One piece inside a microscope's stand has to line up the focus drive, which is set to 2 µm. Datum is the axis of the 18 mm focus sleeve, which it must hold fast, and the stand's upright seat. An upright ball rail, 9 mm wide and 72 mm long, is centred 47 mm behind the axis, from 31 mm below to 41 mm above it, on a face 8 mm off the seat. It has four M3 screws at 20 mm pitch. Its carriage is 20 mm wide and starts 2 mm off that face. A mirror bracket sits 16 mm off the seat on two M4 screws, 81.6 mm behind and 22.7 mm below the axis, and 72.4 mm behind and 0.5 mm below. M4 screws come through the stand 33 mm up at 48 mm ahead, 28 and 62 mm behind, and 25 mm down at 48 mm ahead. The rail carries 10 N about 70 mm to its side. 3,000 a year.

Rack and pinion mesh well only if rail and sleeve keep their distance, so both sit in one piece. Its outline is the same over the whole 72 mm height. It is therefore sawn from a 6063-T6 section and milled only where parts bear.

The rail lies against a milled shoulder 51.5 mm from the sleeve's axis, which sets it upright and in place without adjustment. The shoulder is 1.5 mm high and stays 0.5 mm below the carriage. The channel round it is 22 mm wide, 1 mm more than the carriage on each side, and its 8 mm floor takes the M3 threads.

Round the sleeve the block is 16 mm thick. An M6 hole rises through its middle from below, with 5 mm of metal on either side, for a set screw that locks the sleeve.

Toward the user only two of the stand's screws need holding, and a 5 mm web is enough for their threads. The four screws span 110 x 58 mm against the rail's 10 N x 70 mm = 700 N mm.

The part in CadQuery (millimetres):

```python
"""Focus guide. z is up and the user sits at -x. The sleeve's axis runs along y at x = -90, z = 63; the stand's seat is at y = 40."""

import math

import cadquery as cq

MIRROR_Z, VIEW = 20, 45
BRACKET_SCREWS = (22, 46)
FOCUS_AT = (-90, 63)
GUIDE_X, GUIDE_Z, GUIDE_BACK, GUIDE_WEB, GUIDE_FACE = (-144, -4), (32, 104), 40, 5, 24
GUIDE_SCREWS = [(-28, 96), (-62, 96), (-138, 96), (-138, 38)]
RAIL_X, RAIL_SEAT, CHANNEL_W, SHOULDER = -43, 32, 22, 1.5  # the rail lies against a milled shoulder
RAIL_W = 9
RAIL_SCREWS = (-30, -10, 10, 30)
FOCUS_SLEEVE_D = 18
LOCK_Y = (GUIDE_FACE + GUIDE_BACK) / 2


def guide_section():
    web, boss = GUIDE_BACK - GUIDE_WEB, FOCUS_SLEEVE_D / 2 + 5
    left, right, edge = RAIL_X - CHANNEL_W / 2, RAIL_X + CHANNEL_W / 2, RAIL_X + RAIL_W / 2
    channel = [(left, GUIDE_FACE), (left, RAIL_SEAT), (edge, RAIL_SEAT), (edge, RAIL_SEAT - SHOULDER), (right, RAIL_SEAT - SHOULDER), (right, GUIDE_FACE)]
    return [(GUIDE_X[0], GUIDE_BACK), (GUIDE_X[0], web), (FOCUS_AT[0] - boss, web), (FOCUS_AT[0] - boss, GUIDE_FACE), *channel, (GUIDE_X[1], GUIDE_FACE), (GUIDE_X[1], GUIDE_BACK)]


tilt = math.radians(VIEW / 2)
bracket_screws = [(-z * math.sin(tilt), MIRROR_Z + z * math.cos(tilt)) for z in BRACKET_SCREWS]
rail_screws = [(RAIL_X, sum(GUIDE_Z) / 2 + z) for z in RAIL_SCREWS]

guide = (
    cq.Workplane("XY", origin=(0, 0, GUIDE_Z[0]))
    .polyline(guide_section())
    .close()
    .extrude(GUIDE_Z[1] - GUIDE_Z[0])
)

# Screw holes and the focus sleeve's bore, through to the back
guide = (
    guide.copyWorkplane(cq.Workplane("XZ", origin=(0, GUIDE_FACE, 0)))
    .pushPoints(GUIDE_SCREWS + bracket_screws)
    .hole(4)
    .pushPoints(rail_screws)
    .hole(3)
    .pushPoints([FOCUS_AT])
    .hole(FOCUS_SLEEVE_D)
)

# Lock screw, from the end into the sleeve's bore
guide = (
    guide.copyWorkplane(cq.Workplane("XY", origin=(FOCUS_AT[0], LOCK_Y, GUIDE_Z[0])))
    .circle(6 / 2)
    .cutBlind(25)
)

result = guide
```
